- Carries gas and air, about 0.6 litres a second, from a venturi at the front of a cooker to its rear burner.
- Datum: the venturi's shoulder, on its axis, which points straight back. A spigot 15.8 mm in diameter and 18 mm long enters the tube.
- The burner's axis is vertical, 320.7 mm behind and 60 mm to the left.
- There the tube passes a flange with an 18.3 mm hole, 90.9 to 93.9 mm up, which carries it. It then passes a 19 mm hole in the pan's raised seat, 93.9 to 94.9 mm up, and ends in the burner's 18.4 mm bore, which starts 94.9 mm up and is 8 mm deep.
- Keep clear of a drip tray 51 mm below and a hot pan 90.9 mm above. A 14 mm gas pipe runs alongside, 40 mm to the right and 7.7 mm up.
- Warm, with condensation at each start.
- 2,000 a year.

The spigot and the burner's bore both suit 18 mm tube with a 1 mm wall. Its 201 mm² bore carries the mixture at about 3 m/s, a velocity pressure of some 5 Pa. That matters, because only the jet's pull moves it.

The material is 304, which stands the condensation and welds to venturi and flange.

Two bends do the whole route. The tube runs straight back for about 250 mm, parallel to the gas pipe, then turns 47° inwards and finally 90° up. Both bends have a radius of 36 mm, two diameters, so one bending tool makes them and the thin wall doesn't collapse. About 30 mm of straight tube stays between them for the clamp.

The top ends 99.9 mm up, 5 mm inside the burner's bore, so the mixture enters above the joint with the pan.

CAD program (CadQuery, mm):

```python
"""Long tube."""

import cadquery as cq

PAN_Z = 157
EMBOSS_H = 3
TILT = 30
CREASE_Y = -30
CREASE_Z = 139
KNOB_X = 60
KNOB_DROP = 51
VALVE_DEPTH = 27
NOZZLE_Z = -30.5
NOZZLE_L = 33
VENTURI_BODY = 36
VENTURI_GRIP = 12
TUBE_D, TUBE_WALL, TUBE_JOG, TUBE_TOP = 18, 1, 55, PAN_Z + EMBOSS_H + 6
BURNER_Y = (152, 372)
FACE = cq.Location((0, CREASE_Y, CREASE_Z), (90 - TILT, 0, 0))
DIALS = FACE * cq.Location((0, -KNOB_DROP, 0))
VALVE_ROW = DIALS * cq.Location((0, 0, -VALVE_DEPTH))
NOZZLE = cq.Location((0, 0, NOZZLE_Z), (180 + TILT, 0, 0))
TUBE_START = (
    VALVE_ROW * NOZZLE * cq.Location((0, 0, NOZZLE_L - VENTURI_GRIP + VENTURI_BODY))
).toTuple()[0]


def mixer_path(n):
    """From valve n (0 is the left one) inward and up to its burner."""
    x, y = KNOB_X * (1 - 2 * n), BURNER_Y[n] - TUBE_START[1]
    return [(0, 0, 0), (0, y - TUBE_JOG, 0), (x, y, 0), (x, y, TUBE_TOP - TUBE_START[2])]


points = mixer_path(1)
d = TUBE_D
wall = TUBE_WALL

path = cq.Wire.makePolygon([cq.Vector(*p) for p in points]).fillet(2 * d)
tube = cq.Workplane("ZX").circle(d / 2).circle(d / 2 - wall).sweep(path)

result = tube
```
